- Joins a robot's lower arm and forearm and carries both drives. Datum: bending axis; y left, x forward, z up.
- Bending reducer, right: 94 mm spigot, face at y −26, ten M8 on 55 at 25 kN each, heads on a hard ring 69/36. Its case, 133 across, turns beyond y −33.
- Its motor, left: pilot 70, four M6 on 90, face at y 28, centred on the reducer within 0.05.
- Forearm reducer: axis along x at z 200; spigot 100, face at x 70, twelve M5 on 88. Lip seal 132 by 8, front at x 180.
- Forearm motor: 60 square, 104 left of that axis, face at x 37, belt behind.
- Feeder bracket: M8 at x −103, z −2, 23, 48, on y 12.
- Bending peak 610 N m; arm's stop lugs at radius 86. Weight loads the shoulder.
- Hosing; cables arrive from the right. 1,000 a year.

Weight out here loads the shoulder, so the elbow is a cored sand casting in A356-T6, with the neck hollow and its walls about 8 mm thick.

The bending reducer and its motor sit back to back on a web 18 mm thick. Ten screws at 25 kN press the hard ring onto it with 250,000 / 2,085 mm² = 120 MPa, which the aluminium bears. By friction they hold 1,030 N m, well over the 610 N m peak. The two seats are bored from opposite sides. The shaft's way is bored with the reducer's seat, and the motor's seat is then centred on that.

A barrel 140 mm across carries the forearm reducer on a 16 mm web, whose screws go in from behind. The belt's housing opens to the rear. A box on the right, with 6 mm walls, takes the cable joints. A cored duct leads across to the motors' side. Cast lugs at radius 86 are the bending stops.

The model, in build123d:

```python
"""Elbow."""

import math
from dataclasses import dataclass, replace
from functools import cache
from build123d import *

ELBOW_RISE = 200  # J3 to the J4 line
STOCK = 2.5  # on the machined faces of castings
LEAD = 0.5  # lead-in chamfer of seats and spigots
RUN = 0.1  # diametral play inside bought units
DOWEL_LENGTH, MARK_WIDTH = {4: 10, 8: 16}, 3.175
PITCH = {3: 0.5, 4: 0.7, 5: 0.8, 6: 1.0, 8: 1.25, 10: 1.5, 12: 1.75}
TAP_DRILL = {3: 2.5, 4: 3.3, 5: 4.2, 6: 5.0, 8: 6.8, 10: 8.5, 12: 10.2}
CLEARANCE = {3: 3.4, 4: 4.5, 5: 5.5, 6: 6.6, 8: 9.0, 10: 11.0}
CAP_HEAD = {3: (5.5, 2.5), 4: (7, 3), 5: (8.5, 4), 6: (10, 5), 8: (13, 6), 10: (16, 8)}  # head, key


def spot(axis, level, at=(0, 0)):
    return Vector({"x": (level, *at), "y": (at[0], level, at[1]), "z": (*at, level)}[axis[-1]])


def sign(way):
    return -1 if way[0] == "-" else 1


def opposite(way):
    return "+-"[sign(way) > 0] + way[-1]


def toward(way):
    return spot(way, sign(way))


def sheet(axis, level=0):
    """The sketch plane across an axis."""
    return {"x": Plane.YZ.offset(level), "y": Plane.XZ.offset(-level), "z": Plane.XY.offset(level)}[axis[-1]]


def facing(way, level, at=(0, 0), turn=0):
    """The place of a part whose own z points that way."""
    return Location(Plane(spot(way, level, at), x_dir=sheet(way).x_dir, z_dir=toward(way))) * Rot(0, 0, turn)


def polar(r, angle, at=(0, 0)):
    return at[0] + r * math.cos(math.radians(angle)), at[1] + r * math.sin(math.radians(angle))


def circle_of(d, count, start=0, at=(0, 0)):
    return tuple(polar(d / 2, start + 360 * k / count, at) for k in range(count))


def grid(first, second):
    return tuple((a, b) for a in first for b in second)


def rod(d, axis, a, b, at=(0, 0)):
    return Solid.make_cylinder(d / 2, abs(b - a), Plane(spot(axis, min(a, b), at), x_dir=sheet(axis).x_dir, z_dir=toward(axis[-1])))


def turned(axis, steps, at=(0, 0)):
    """A closed outline of (diameter, level), revolved."""
    corners = [spot(axis, level, (at[0] + d / 2, at[1])) for d, level in steps]
    return Solid.revolve(Face(Wire.make_polygon(corners)), 360, Axis(spot(axis, 0, at), toward(axis[-1])))


def ring(outer, bore, axis, a, b):
    return turned(axis, [(bore, a), (outer, a), (outer, b), (bore, b)])


def tangents(circles, inset=0):
    """An outline that wraps circles (a, b, radius) anticlockwise: a negative radius is a hollow, 0 a corner. Each arc as (centre, radius, from, to)."""
    rings = [(a, b, r - inset) for a, b, r in circles]
    normals = [math.degrees(math.atan2(b1 - b0, a1 - a0) - math.acos((r0 - r1) / math.hypot(a1 - a0, b1 - b0))) for (a0, b0, r0), (a1, b1, r1) in zip(rings, rings[1:] + rings[:1])]
    return [((a, b), r, n0, n0 + (n1 - n0) % 360 - 360 * (r < 0)) for (a, b, r), n0, n1 in zip(rings, normals[-1:] + normals, normals)]


def wrap(circles, inset=0):
    arcs, edges = tangents(circles, inset), []
    for (centre, r, start, end), (after, r1, _, _) in zip(arcs, arcs[1:] + arcs[:1]):
        if r:
            edges.append(Edge.make_three_point_arc(*(polar(r, a, centre) for a in (start, (start + end) / 2, end))))
        edges.append(Edge.make_line(polar(r, end, centre), polar(r1, end, after)))
    return Face(Wire(edges))


def oblong(first, second, r=0):
    (a0, a1), (b0, b1) = sorted(first), sorted(second)
    return (a0 + r, b0 + r, r), (a1 - r, b0 + r, r), (a1 - r, b1 - r, r), (a0 + r, b1 - r, r)


def pad(outline, axis, a, b, inset=0, edge=0, taper=0):
    """An outline extruded from level a to level b, with draft, and an edge radius at b."""
    face = sheet(axis, a) * (outline if isinstance(outline, Face) else wrap(outline, inset))
    along = spot(axis, b - a)
    solid = Solid.extrude_taper(face if face.normal_at().dot(along) > 0 else -face, along, taper) if taper else Solid.extrude(face, along)
    return solid.fillet(edge, rim(solid, axis, b)) if edge else solid


def block(x, y, z, r=0, axis="z"):
    spans = {"x": x, "y": y, "z": z}
    levels = spans.pop(axis)
    return pad(oblong(*spans.values(), r), axis, *levels)


def rim(shape, axis, level):
    """The edges that lie on a level."""
    return [e for e in shape.edges() if all(abs(e.position_at(t).dot(toward(axis)) - level) < 1e-4 for t in (0, 0.4, 1))]


def cut(*features):
    """Takes solids, holes, seats and grooves out of the part that is being built."""
    add([s for f in features for s in (f.solids() if isinstance(f, (Holes, Seat, Groove)) else [f])], mode=Mode.SUBTRACT)


@dataclass(frozen=True)
class Holes:
    """Holes whose mouths look that way. thread: its depth, d then being its size; sink: (diameter, height) of a counterbore above the level."""
    way: str
    level: float
    points: tuple
    d: float
    depth: float
    through: bool = True
    thread: float = 0
    sink: tuple = ()
    reamed: bool = False

    def solids(self):
        drill = TAP_DRILL[self.d] if self.thread else self.d
        top = [(0, self.sink[1]), (self.sink[0], self.sink[1]), (self.sink[0], 0), (self.d, 0)] if self.sink else [(0, STOCK), (self.d, STOCK)]
        if self.through:
            end = [(self.d, -self.depth), (0, -self.depth)]
        else:
            end = [(self.d, -self.thread), (drill, -self.thread)] * bool(self.thread) + [(drill, -self.depth), (0, -self.depth - drill / 2 * math.tan(math.radians(20)))]
        hole = turned("z", top + end)
        return [hole.moved(facing(self.way, self.level, p)) for p in self.points]

    def shifted(self, a, b):
        return replace(self, points=tuple((p + a, q + b) for p, q in self.points))


@dataclass(frozen=True)
class Seat:
    """A machined round recess whose mouth looks that way. fit: it locates something and has a lead-in."""
    way: str
    level: float
    d: float
    depth: float
    at: tuple = (0, 0)
    fit: bool = True

    @property
    def floor(self):
        return self.level - sign(self.way) * self.depth

    def solids(self):
        mouth = [(self.d + 2 * LEAD, STOCK), (self.d + 2 * LEAD, 0), (self.d, -LEAD)] if self.fit else [(self.d, STOCK)]
        return [turned("z", [(0, STOCK), *mouth, (self.d, -self.depth), (0, -self.depth)]).moved(facing(self.way, self.level, self.at))]

    def core(self, through=False):
        """The recess as cast, with stock on its wall and floor."""
        s = sign(self.way)
        return rod(self.d - 2 * STOCK, self.way, self.level + s * 2 * STOCK, self.floor + s * STOCK * (-2 if through else 1), self.at)


@dataclass(frozen=True)
class Groove:
    """A straight pass of an end mill. As a zero mark, it lines up with its mate on the next link when the axis stands at its zero."""
    way: str
    level: float
    start: tuple
    end: tuple
    depth: float
    width: float = MARK_WIDTH

    def solids(self):
        s, r = sign(self.way), self.width / 2
        return [pad(((*self.start, r), (*self.end, r)), self.way, self.level + s * STOCK, self.level - s * self.depth)]


@dataclass(frozen=True)
class Dowel:
    """Clocks a reducer on a link's face that looks that way. Half of it is pressed into the link."""
    d: float
    way: str
    level: float
    at: tuple

    @property
    def length(self):
        return DOWEL_LENGTH[self.d]

    def reamed(self):
        return Holes(self.way, self.level, (self.at,), self.d, self.length / 2 + 1, False, reamed=True)

    def slip(self):
        return replace(self.reamed(), way=opposite(self.way), d=self.d + RUN, reamed=False)


@dataclass(frozen=True)
class Screws:
    """A pattern of screws whose heads look that way and bear on the level. grip: what they clamp."""
    d: float
    length: float
    way: str
    level: float
    points: tuple
    grip: float
    kind: str = "ISO4762"

    @property
    def joint(self):
        return self.level - sign(self.way) * self.grip

    def clear(self, sink=0, depth=0):
        return Holes(self.way, self.level, self.points, CLEARANCE[self.d], depth or self.grip, sink=(CAP_HEAD[self.d][0] + 1, sink) if sink else ())

    def tapped(self, through=0):
        thread = through or math.ceil(self.length - self.grip + 1.5 * PITCH[self.d])
        return Holes(self.way, self.joint, self.points, self.d, through or math.ceil(thread + 2.5 * PITCH[self.d]), bool(through), thread)

    def threads(self):
        end = self.joint - sign(self.way) * self.tapped().thread
        return [{"male": False, "d": self.d, "pitch": PITCH[self.d], "from": spot(self.way, self.joint, p), "to": spot(self.way, end, p)} for p in self.points]


PLATE_T = 3.04
EARTH_AT, EARTH_X, LUG_T = (90, 120), -255, 1  # the earth boss in the robot's base, whose screw and face the elbow's own boss copies
EARTH_SCREW = Screws(5, 8, "-x", EARTH_X - LUG_T, (EARTH_AT,), LUG_T)
EARTH_FACE = Seat("-x", EARTH_X - STOCK, 20, STOCK, EARTH_AT, False)
BRACKET_T = 6.35
J3_STOP_R = 86
ELBOW_STOPS = (29, 71)
CHEEK_HALF, BARREL_D, BARREL_X = 48, 140, (14, 180)
LINE = (0, ELBOW_RISE)  # the J4 line
ELBOW_CHEEK = ((0, 0, 76), (335, -66, -262), (165, 200, 30), (50, 200, 28), (-32, 138, -58))
J4_MOTOR_AT, J4_MOTOR_X = (104, ELBOW_RISE), 37
J4_MOTOR_PAD = oblong((J4_MOTOR_AT[0] - 31, J4_MOTOR_AT[0] + 31), (ELBOW_RISE - 31, ELBOW_RISE + 31), 6)
BELT_CASE = ((0, ELBOW_RISE, BARREL_D / 2 + 0.5), (*J4_MOTOR_AT, 48))
LEAD_BOX, LEAD_BOX_Y = oblong((68, 166), (124, 272), 44), -110
FEEDER_EAR = ((-124, -82), (-4, 12), (-16, 62))
OUTLET_AT = (66, 86)
J3_MOTOR_Y = 28
J3_RECESS = Seat("-y", -CHEEK_HALF, 138, 18, fit=False)
J3_CARRIER_SEAT = Seat("-y", J3_RECESS.floor, 94, 4)
J3_SEAL_SEAT = Seat("-y", J3_CARRIER_SEAT.floor, 35, 7)
J3_MOTOR_ROOM = Seat("+y", CHEEK_HALF, 124, CHEEK_HALF - J3_MOTOR_Y, fit=False)
J3_MOTOR_SEAT = Seat("+y", J3_MOTOR_Y, 70, 36)
J3_SHAFT_WAY = Seat("-y", J3_SEAL_SEAT.floor, 30, J3_MOTOR_SEAT.floor - J3_SEAL_SEAT.floor)  # bored with the carrier's seat; the motor's seat is centred on it
J4_SEAT = Seat("+x", 74, 100, 4, LINE)
J4_SEAL_SEAT = Seat("+x", BARREL_X[1], 132, 8, LINE)
J4_BACK = Seat("-x", 51.5, 100, 2.5, LINE, False)
J4_SHAFT_WAY = Seat("-x", J4_BACK.floor, 76, J4_SEAT.floor - J4_BACK.floor, LINE, False)
J4_MOTOR_SEAT = Seat("+x", J4_MOTOR_X, 52, 10, J4_MOTOR_AT, False)  # the motor slides 0.75 each way on its M4 screws to tension the belt
OUTLET_SEAT = Seat("+y", CHEEK_HALF + 3, 30, 12, OUTLET_AT, False)
J3_CARRIER_SCREWS = Screws(8, 35, "+y", J3_MOTOR_SEAT.floor + PLATE_T, circle_of(55, 10, 18), J3_MOTOR_SEAT.floor + PLATE_T - J3_CARRIER_SEAT.floor)
J3_CARRIER_HOLES = replace(J3_CARRIER_SCREWS, level=J3_MOTOR_SEAT.floor, grip=J3_CARRIER_SCREWS.grip - PLATE_T).clear()
J3_DOWEL = Dowel(8, "-y", J3_CARRIER_SEAT.floor, (39, 0))
J3_GREASE_WAY = Holes("-y", J3_CARRIER_SEAT.floor, ((-37, 0),), 6, 11, False)
J3_GREASE_OUTLET = Holes("-x", -ELBOW_CHEEK[0][2], ((-17.5, 0),), 8, 41, False, 12)
ELBOW_MARKS = {"J3": Groove("-y", -CHEEK_HALF, (-80, 0), (-74, 0), 10), "J4": Groove("+y", BARREL_D / 2, (BARREL_X[1] + 6, ELBOW_RISE), (BARREL_X[1] - 10, ELBOW_RISE), 1.5)}
J3_MOTOR_SCREWS = Screws(6, 20, "+y", J3_MOTOR_Y + 8, circle_of(90, 4, 45), 8)
J4_CASE_SCREWS = Screws(5, 25, "-x", J4_BACK.floor, circle_of(88, 12, 15, LINE), J4_SEAT.floor - J4_BACK.floor)
J4_MOTOR_SCREWS = Screws(4, 16, "+x", J4_MOTOR_X + 7, circle_of(70, 4, 45, J4_MOTOR_AT), 7, "ISO7380")
LID_GRIP = 8
REAR_SCREWS = Screws(4, 16, "-x", BARREL_X[0] - LID_GRIP, (*(polar(64, a, LINE) for a in (80, 150, 210, 280)), *(polar(41.5, a, J4_MOTOR_AT) for a in (-78, 0, 78))), LID_GRIP)
LEAD_BOX_SCREWS = Screws(4, 16, "-y", LEAD_BOX_Y - LID_GRIP, ((157, 234), (157, 164), (124, 263), (118, 133), (85, 250), (77, 204)), LID_GRIP)
OUTLET_SCREWS = Screws(4, 12, "+y", OUTLET_SEAT.level + 5, circle_of(50, 3, 90, OUTLET_AT), 5)
OUTLET_BOSS_D, OUTLET_BOSS_Y = 8, 37  # bosses in the neck keep these screws' holes blind
FEEDER_BRACKET_T = BRACKET_T
EAR_SCREWS = Screws(8, 20, "+y", FEEDER_EAR[1][1] + FEEDER_BRACKET_T, grid((-103,), (-2, 23, 48)), FEEDER_BRACKET_T)
TOP_BARS, TOP_BAR_Z = (60, 129), 288  # for the user's own equipment
TOP_HOLES = Holes("+z", TOP_BAR_Z, grid(TOP_BARS, (-26, 26)), 6, 14, False, 10)
J4_LEAD_WAY = (104, 127, 26)  # a cored window beside the reducer, wide enough for the wrist's plugs: diameters, half height
PLUG_AT, PLUG_Y = (134, ELBOW_RISE), -80  # in the lead box
PLUG_SCREWS = Screws(4, 12, "-y", PLUG_Y - 4, grid(PLUG_AT[:1], (ELBOW_RISE - 24, ELBOW_RISE + 24)), 4)
BOND_AT = (112, 243)  # the elbow's earth boss
BOND_SCREW = replace(EARTH_SCREW, way="-y", level=PLUG_Y - LUG_T, points=(BOND_AT,))
BOND_FACE = replace(EARTH_FACE, way="-y", level=PLUG_Y - STOCK, at=BOND_AT)


def lead_box(inset=0):
    """Grows out of the barrel toward the cable side."""
    (x0, z0, r), _, (x1, z1, _), _ = LEAD_BOX
    root = oblong((x0 - r - 2, x1 + r + 2), (z0 - r + 16, z1 + r - 8), r)
    return Solid.make_loft([(sheet("y", y) * wrap(outline, inset)).outer_wire() for y, outline in ((-4, root), (LEAD_BOX_Y - STOCK, LEAD_BOX))], True)


def duct(inset=0):
    """Takes the motor leads from the box down into the neck."""
    side = ((-24, 104, 22), (-24, 150, 22), (-80, 150, 22))
    solid = pad(side, "x", 70 + inset, 120 - inset, inset=inset)
    return solid.fillet(18 - inset, rim(solid, "x", 70 + inset) + rim(solid, "x", 120 - inset))


@cache
def elbow_casting():
    x0, x1 = BARREL_X
    with BuildPart() as elbow:
        add(pad(ELBOW_CHEEK, "y", -CHEEK_HALF, CHEEK_HALF, edge=22))
        fillet(rim(elbow.part, "y", -CHEEK_HALF), 8)
        add(rod(BARREL_D, "x", x0 - 40, x1 + 70, LINE))
        fillet(elbow.edges(Select.NEW), 16)
        add(lead_box())
        fillet(elbow.edges(Select.NEW), 10)
        add(duct())
        fillet(elbow.edges(Select.NEW), 8)
        cut(block((x1 + STOCK, 300), (-100, 100), (0, 300)), block((-60, x0 + 4), (-100, 100), (112, 300)))
        add(pad(BELT_CASE, "x", x0 - STOCK, J4_MOTOR_X, edge=4))
        add(pad(J4_MOTOR_PAD, "x", J4_MOTOR_X - 4, J4_MOTOR_X + STOCK))
        add([pad(((x, -27, 9), (x, 27, 9)), "z", ELBOW_RISE + 45, TOP_BAR_Z + STOCK) for x in TOP_BARS])
        add([block((FEEDER_EAR[0][0], -60), (FEEDER_EAR[1][0], FEEDER_EAR[1][1] - 2), FEEDER_EAR[2], 12, "y").cut(block((-70, 0), (-20, 20), (56, 70))), block(FEEDER_EAR[0], (0, FEEDER_EAR[1][1] + STOCK), FEEDER_EAR[2], 12, "y")])
        add([pad(Face(Wire.make_circle(10)).moved(Pos(*polar(J3_STOP_R, a))), "y", -30, -63, edge=3) for a in ELBOW_STOPS])
        add(turned("y", [(0, 30), (76, 30), (68, OUTLET_SEAT.level + STOCK), (0, OUTLET_SEAT.level + STOCK)], OUTLET_AT))
        barrel = rod(BARREL_D, "x", -50, 250, LINE)
        neck = pad(ELBOW_CHEEK, "y", -40, 39, inset=8, edge=14).cut(barrel, rod(104, "y", -60, 60), rod(152, "y", -60, -18), rod(140, "y", 19, 60), block((160, 300), (-60, 60), (0, 300)), block((-60, 40), (-60, 60), (110, 300)), block((-100, 300), (-60, 60), (150, 300)))
        cut(neck.cut(rod(18, "x", J3_GREASE_OUTLET.level, 0, J3_GREASE_OUTLET.points[0]), *(rod(OUTLET_BOSS_D, "y", OUTLET_BOSS_Y, CHEEK_HALF, p) for p in OUTLET_SCREWS.points)))
        cut(lead_box(6).cut(barrel, block((0, 200), (-48, 0), (100, 300)), *(rod(13, "y", -130, LEAD_BOX_Y + 18, p) for p in LEAD_BOX_SCREWS.points)))
        add([rod(13, "y", BOND_FACE.level, -49, BOND_AT), *(rod(14, "y", PLUG_Y, -62, p) for p in PLUG_SCREWS.points)])
        cut(duct(6).cut(rod(BARREL_D + 2, "x", -50, 250, LINE)))
        cut(rod(127, "x", J4_SEAT.level + STOCK, x1 + 10, LINE), block((78, 104), (-80, -52), (ELBOW_RISE - 27, ELBOW_RISE + 27), 6, "y"), rod(J4_SHAFT_WAY.d - 2 * STOCK, "x", 40, 90, LINE))
        bosses = [rod(13, "x", 0, 60, p) for p in REAR_SCREWS.points]
        cut(pad(BELT_CASE, "x", 0, J4_MOTOR_SEAT.floor, inset=6).cut(*bosses), rod(127, "x", 20, J4_BACK.level, LINE).cut(*bosses), J4_MOTOR_SEAT.core(True))
        inner, outer, half = J4_LEAD_WAY
        cut(ring(outer, inner, "x", 45, 80).moved(Pos(0, *LINE)) & block((40, 90), (-70, 0), (ELBOW_RISE - half, ELBOW_RISE + half)))
        cut(J3_RECESS.core(), rod(J3_MOTOR_ROOM.d, "y", J3_MOTOR_Y + STOCK, 60), J3_MOTOR_SEAT.core(), rod(J3_SHAFT_WAY.d - 2 * STOCK, "y", -40, 10), OUTLET_SEAT.core(True))
    return elbow.part


x0, x1 = BARREL_X
with BuildPart() as elbow:
    add(elbow_casting())
    cut(block((x1, 200), (-100, 100), (50, 300)), pad(BELT_CASE, "x", x0 - 5, x0, inset=-1), block((0, 200), (-130, LEAD_BOX_Y), (100, 300)), block((0, 200), (-50, 50), (TOP_BAR_Z, 300)))
    cut(block((J4_MOTOR_X, J4_MOTOR_X + 5), (72.5, 150), (160, 240)), block((-130, -81), (FEEDER_EAR[1][1], 20), (-20, 66)), rod(72, "y", OUTLET_SEAT.level, 60, OUTLET_AT))
    cut(rod(J3_MOTOR_ROOM.d - 2, "y", J3_MOTOR_Y, J3_MOTOR_Y + 5), rod(112, "x", J4_SEAT.level, J4_SEAT.level + 5, LINE))
    cut(J3_RECESS, J3_CARRIER_SEAT, J3_SEAL_SEAT, J3_MOTOR_SEAT, J3_SHAFT_WAY, J4_SEAT, J4_SEAL_SEAT, J4_BACK, J4_SHAFT_WAY, J4_MOTOR_SEAT, OUTLET_SEAT, BOND_FACE)
    cut(J3_DOWEL.reamed(), J3_GREASE_WAY, J3_GREASE_OUTLET, *ELBOW_MARKS.values())
    cut(J3_CARRIER_HOLES, J3_MOTOR_SCREWS.tapped(), J4_CASE_SCREWS.clear(), J4_MOTOR_SCREWS.tapped(J4_MOTOR_SEAT.depth), REAR_SCREWS.tapped(), LEAD_BOX_SCREWS.tapped(), OUTLET_SCREWS.tapped(), EAR_SCREWS.tapped(16), TOP_HOLES, PLUG_SCREWS.tapped(), BOND_SCREW.tapped())

result = elbow.part
```
